This piece holds a small gear motor down on the deck of a toy-sized robot.

- The motor is 12 mm wide over two arcs and 10 mm high over two flats. One flat lies on the deck.
- Datum: the joint between the motor and the gear case in front of it. The bracket may cover 0 to 13 mm behind it, and be up to 28 mm wide and 12.5 mm high.
- Two M2 screws come through the deck, on a line 7.45 mm behind the datum. They are 18 mm apart on some robots and 17 mm on others.
- Standard M2 nuts (4 mm across flats, 1.6 mm thick) must go in from above and not turn.
- It is pushed on by hand and must stay on before the screws are in.
- The wheel, 15.3 mm in front of the datum, pushes up with 1.5 N. When jammed it twists the motor with 0.087 N m.
- Indoor use; 200,000 a year.

A saddle with two ears does this in one moulding. ABS is springy enough to clip over the motor, and half a degree of draft lets it leave the mould.

The channel is 11.8 mm wide at mid-height, 0.2 mm under the motor, so it grips by itself. It is 9.85 mm high, so the motor stands 0.15 mm proud and the screws clamp it on the deck. The roof is 1.2 mm thick and the sides about 1 mm.

The twist turns the motor between deck and roof on its flat, 5.9 mm wide, and so lifts the roof with roughly 0.087 / 0.0059 = 15 N. The nearer screw takes two thirds of that, 10 N, and the wheel's push, levered over the ears' rear edge, adds about 5 N. The ears, 1.3 mm thick under the nuts, take both. Their slots accept both screw spacings. Each nut pocket is 4.2 mm across flats and 1.7 mm deep, drawn out to serve both places. At 18 mm a nut drops down just past the 13.9 mm saddle. At 17 mm it would hit the side wall, so a 2.9 mm window lets its flat reach in.

CAD program (build123d, mm):

```python
"""Bracket. It stands on z = 0, with the motor's axis along x. The gear case is toward +x, and the datum lies at x = 5.95."""

from math import cos, radians, sin, tan
from build123d import *

draft = 0.5
body_w, body_h = 12, 10
lead_in = 0.1


def polar(r, angle):
    return r * cos(radians(angle)), r * sin(radians(angle))


bracket_l = 11.5
bracket_w = 25
bracket_wall = 1.2
bracket_r = 1.5
saddle_w = 13.9  # M2 nuts 18 apart drop down past it
bracket_grip, bracket_gap = 0.2, 0.15  # narrower and shallower than the can, so that it clamps
ear_w, ear_t, ear_fillet = 8.5, 3, 0.8
bolt_pitch, close_pitch, slot_w, nut_af, nut_depth = 18, 17, 2.4, 4.2, 1.7  # for M2 screws and ISO 4032 M2 nuts, at either pitch
nut_window_w = 2.9  # at the close pitch a nut reaches into the wall
channel_h = body_h - bracket_gap
LOW = (Align.CENTER, Align.CENTER, Align.MIN)
ear_x = (ear_w - bracket_l) / 2


def bracket_room():
    """The channel for the 12 x 10 can, and the screw slots and nut windows that open into it."""
    half, lean = (body_w - bracket_grip) / 2, tan(radians(draft)) * channel_h / 2
    with BuildPart() as part:
        with Locations((ear_x, 0)):
            Box(nut_window_w, bracket_w, ear_t, align=LOW)
        add(saddle(), mode=Mode.INTERSECT)
        with BuildSketch(Plane.YZ) as channel:
            Polygon((-half - lean, 0), (half + lean, 0), (half - lean, channel_h), (lean - half, channel_h), align=None)
            fillet(channel.vertices().group_by(Axis.Y)[-1], bracket_r - bracket_wall)
        extrude(amount=bracket_l, both=True)
        with BuildSketch():
            with Locations((ear_x, 0)):
                SlotCenterToCenter(bolt_pitch, slot_w, rotation=90)
        extrude(amount=ear_t)
    return part.part


def saddle():
    with BuildPart() as part:
        with BuildSketch():
            Rectangle(bracket_l, saddle_w)
        extrude(amount=channel_h + bracket_wall, taper=draft)
        fillet(part.edges().group_by(Axis.Z)[-1].filter_by(Axis.X), bracket_r)
    return part.part


def nut_pocket():
    """A hexagon on +y, drawn out from the close pitch to the wide one."""
    corner = nut_af / 2 / cos(radians(30))
    outer, inner = ([polar(corner, a) for a in range(start, start + 181, 60)] for start in (0, 180))
    with BuildSketch() as outline:
        Polygon(*[(x, y + bolt_pitch / 2) for x, y in outer], *[(x, y + close_pitch / 2) for x, y in inner], align=None)
    return outline.sketch


with BuildPart() as ears:
    with BuildSketch():
        with Locations((ear_x, 0)):
            SlotOverall(bracket_w, ear_w, rotation=90)
    extrude(amount=ear_t + ear_fillet, taper=draft)
    with BuildSketch(Plane.YZ):
        with Locations((0, ear_t + bracket_l / 2)), GridLocations(saddle_w + bracket_l - lead_in, 0, 2, 1):
            RectangleRounded(bracket_l, bracket_l, ear_fillet)
    extrude(amount=bracket_l, both=True, mode=Mode.SUBTRACT)
    with BuildSketch(Plane.XY.offset(ear_t - nut_depth)):
        with Locations((ear_x, 0)), PolarLocations(0, 2):
            add(nut_pocket())
    extrude(amount=ear_t, mode=Mode.SUBTRACT)
with BuildPart() as part:
    add([saddle(), ears.part])
    add(bracket_room(), mode=Mode.SUBTRACT)

result = part.part
```
